Needed: the front cover of a hydraulic rotary actuator, twelve a year. It gathers the oil that leaks from the shaft bearing and keeps dirt out.
- The housing behind is 269.4 mm across. It has a boss of 215.85 mm, 3 high, to centre on, and an O-ring of 218 mm bore and 3 mm cord in its flat face.
- Eleven M12 × 100 screws on a 244 mm circle pass through this cover and the housing. At the top, the twelfth place, the housing has its own M12 thread, 15 deep.
- Leak oil drains through two holes 99 mm each side of the axis and 22 above it.
- The shaft is 80 mm and turns ±60°. It takes a lip seal 80 × 100 × 7 with a short pressure lip, made for 10 bar (an ordinary one holds about 0.5), and a wiper 80 × 90 × 7.
- A turning flange hub, 105 mm across, starts 30 mm from the housing's face.
- Pressure is near zero, but up to 10 bar if the drain stops. Show the middle of the stroke.

Leak oil needs a path from the shaft to both drain holes, so the whole inner face is recessed 8 mm deep and 216 mm wide. The boss fills 3 mm of it and centres the ring; 5 mm remains as the sump.

The ring is turned from C45 and blackened. At 27 mm thick it stays 3 mm clear of the flange hub. The lip seal goes in from the sump side against a shoulder and the wiper from the front, with 3 mm of metal between them.

At 10 bar the oil pushes with about 35 kN, little for twelve M12 screws. Counterbores 17 mm deep sink the long screws' heads and leave 10 mm of steel beneath. The top hole takes a short screw into the housing's own thread. An engraved line over the shaft marks mid-stroke, with an M4 thread near the bore for a pointer. Two M6 threads take a puller.

CAD program (build123d, mm):

```python
"""End ring. z = 0 is the housing's flat face, and z runs forward from it (UP in the code); the top of the actuator is toward y."""

from collections import namedtuple
from math import cos, hypot, radians, sin, tan
from build123d import *

EDGE = 1  # lead-in of the lip seal's seat
LEAD = 0.5  # lead-in on the recess, the wiper's seat and reamed holes; chamfer on the front's outer edge
BREAK = 0.3  # on the mouths of holes that a hand meets
REAM_STOCK, REAM_CLEAR = 0.15, 0.6  # the drilled hole under a reamed one is so much narrower and deeper
DOWEL_PLAY, DOWEL_FLOAT = 0.04, 1  # the slot for the second dowel of a pair: its play across, and each way along it
BODY_D = 270
BODY_R = BODY_D / 2
SCREW_CIRCLE, SCREW_COUNT, SCREW_SINK, RING_SCREW_SINK = 244, 12, 17, 14
HOUSING_R = BODY_R - 0.3  # the housing's outer radius, which the ring shares
RING_T = 27
SEAM = 0.3
BOSS_D = 216
SUMP_DEPTH = 8
SEAL_D = 100
SEAL_SEAT = 17
RING_BORE = 81
WIPER_D, WIPER_W = 90, 7
PULLER_R, PULLER_ANGLE = 96, -15
POINTER_R, POINTER_ANGLE = 58, 120  # a small thread beside the hub
TICK_FROM, TICK_TO, TICK_DEPTH = 56, 69, 0.5  # engraved over the shaft: the middle of the stroke
THREADS = {
    "M3": (3, 0.5, 2.5), "M4": (4, 0.7, 3.3), "M5": (5, 0.8, 4.2), "M6": (6, 1, 5), "M8": (8, 1.25, 6.8),
    "M12": (12, 1.75, 10.2), "M20": (20, 2.5, 17.5), "M8x1": (8, 1, 7), "M10x1": (10, 1, 9), "M12x1.5": (12, 1.5, 10.5),
    "M20x1.5": (20, 1.5, 18.5), "M22x1.5": (22, 1.5, 20.5), "M30x2": (30, 2, 28), "M33x1.5": (33, 1.5, 31.5), "3/4-20": (19.05, 1.27, 17.8),
    "G1/4": (13.16, 1.337, 11.8), "G1/2": (20.96, 1.814, 19), "G3/4": (26.44, 1.814, 24.5),
}
UP = (0, 0, 1)


def polar(r, angle):
    return r * cos(radians(angle)), r * sin(radians(angle))


def circle_of(d, count, start=0):
    return [polar(d / 2, start + 360 * k / count) for k in range(count)]


def at_z(points, z):
    return [(x, y, z) for x, y in points]


def contour(corners):
    """Corners (x, y), (x, y, "C", chamfer) or (x, y, "R", radius) as (x, y, r): r is the arc that ends there, + to the left, 0 for a line."""
    path = []
    for k, (x, y, *blend) in enumerate(corners):
        if not blend:
            path.append((x, y, 0))
            continue
        here = Vector(x, y)
        back, on = ((Vector(*corners[i % len(corners)][:2]) - here).normalized() for i in (k - 1, k + 1))
        kind, size = blend
        leg = size if kind == "C" else size / tan(radians(back.get_angle(on)) / 2)
        start, end = here + back * leg, here + on * leg
        path += [(start.X, start.Y, 0), (end.X, end.Y, 0 if kind == "C" else size if on.cross(back).Z > 0 else -size)]
    return path


def outline(path, plane=Plane.XZ):
    with BuildSketch(plane) as sketch:
        with BuildLine():
            for a, b in zip(path[-1:] + path, path):
                if b[2]:
                    RadiusArc(a[:2], b[:2], -b[2])
                elif hypot(b[0] - a[0], b[1] - a[1]) > 1e-6:
                    Line(a[:2], b[:2])
        make_face()
    return sketch.sketch


def section(corners):
    """Half the section of a round piece, from its corners as (radius, z)."""
    return outline(contour(corners))


Holes = namedtuple("Holes", "name at out d depth thread length seat reamed point slot", defaults=(None, 0, None, False, 140, False))


def tapped(name, at, out, thread, length, depth=None, **more):
    _, pitch, drill = THREADS[thread]
    return Holes(name, at, out, drill, depth or round(length + 2 * pitch), thread, length, **more)


def broken(holes, through=0):
    """The holes and the countersinks that break their mouths; through: their length, if the far end is open to the hand too."""
    mouth = (holes.seat[0] if holes.seat else THREADS[holes.thread][0] if holes.thread else holes.d) + 2 * BREAK
    near = Holes(f"mouths of the {holes.name}", holes.at, holes.out, mouth, 0, point=90)
    far = near._replace(at=[tuple(Vector(at) - Vector(holes.out) * through) for at in holes.at], out=tuple(-Vector(holes.out)))
    lines = [holes] if holes.thread else [holes, near]  # a tapped hole's near mouth is chamfered for its tap
    return lines + [far] if through else lines


def drill(table):
    """Cuts the holes of a table into the piece that is being built."""
    for holes in table:
        r, depth, top = holes.d / 2, holes.depth, holes.seat[1] if holes.seat else 0
        side = [(holes.seat[0] / 2, 0), (holes.seat[0] / 2, -top)] if holes.seat else []
        if holes.thread:
            major = THREADS[holes.thread][0] / 2
            side += [(major, -top), (major, -holes.length), (r, -holes.length)]
        elif holes.reamed:
            side += [(r + LEAD, 0), (r, -LEAD), (r, -depth), (r - REAM_STOCK, -depth)]
            r, depth = r - REAM_STOCK, depth + REAM_CLEAR
        else:
            side += [(r, -top)]
        with BuildPart(mode=Mode.PRIVATE) as room:
            revolve(section([(0, 0), *side, (r, -depth), (0, -depth - r / tan(radians(holes.point / 2)))]), Axis.Z)
            if holes.slot:
                with BuildSketch() as slot:
                    SlotCenterToCenter(2 * DOWEL_FLOAT, holes.d + DOWEL_PLAY)
                with BuildSketch() as mouth:
                    SlotCenterToCenter(2 * DOWEL_FLOAT, holes.d + DOWEL_PLAY + 2 * LEAD)
                extrude(slot.sketch, -holes.depth)
                extrude(mouth.sketch, -LEAD, taper=45)
        with Locations(*mouths([holes])):
            add(room.part, mode=Mode.SUBTRACT)


def mouths(table, sink=0):
    """The places of the holes of a table, z out of the face, sink below it."""
    return [Plane(Vector(at) - Vector(holes.out) * sink, z_dir=holes.out).location for holes in table for at in holes.at]


RING_SCREW, *HOUSING_SCREWS = circle_of(SCREW_CIRCLE, SCREW_COUNT, 90)  # the top one is short, and ends in the housing's own thread
RING_SEAL_SIDE = [(BOSS_D / 2, 0, "C", LEAD), (BOSS_D / 2, SUMP_DEPTH), (SEAL_D / 2, SUMP_DEPTH, "C", EDGE), (SEAL_D / 2, SEAL_SEAT), (RING_BORE / 2, SEAL_SEAT)]
RING_WIPER_SIDE = [(RING_BORE / 2, RING_T - WIPER_W), (WIPER_D / 2, RING_T - WIPER_W), (WIPER_D / 2, RING_T, "C", LEAD)]
RING_CORNERS = [*RING_SEAL_SIDE, *RING_WIPER_SIDE, (HOUSING_R, RING_T, "C", LEAD), (HOUSING_R, 0, "C", SEAM)]
RING_HOLES = [
    *broken(Holes("housing screws", at_z(HOUSING_SCREWS, RING_T), UP, 13, RING_T + 0.5, seat=(19, SCREW_SINK), point=180)),
    tapped("puller threads", at_z(circle_of(2 * PULLER_R, 2, PULLER_ANGLE), RING_T), UP, "M6", 12),
]
END_RING_HOLES = [
    *RING_HOLES,
    *broken(Holes("ring screw", [(*RING_SCREW, RING_T)], UP, 13, RING_T + 0.5, seat=(19, RING_SCREW_SINK), point=180)),
    tapped("pointer thread", [(*polar(POINTER_R, POINTER_ANGLE), RING_T)], UP, "M4", 8),
]

with BuildPart() as ring:
    revolve(section(RING_CORNERS), Axis.Z)
    with BuildSketch(Plane.XY.offset(RING_T)):
        SlotCenterPoint((0, (TICK_FROM + TICK_TO) / 2), (0, TICK_TO), 2 * TICK_DEPTH)
    extrude(amount=-TICK_DEPTH, mode=Mode.SUBTRACT)
    drill(END_RING_HOLES)

result = ring.part
```
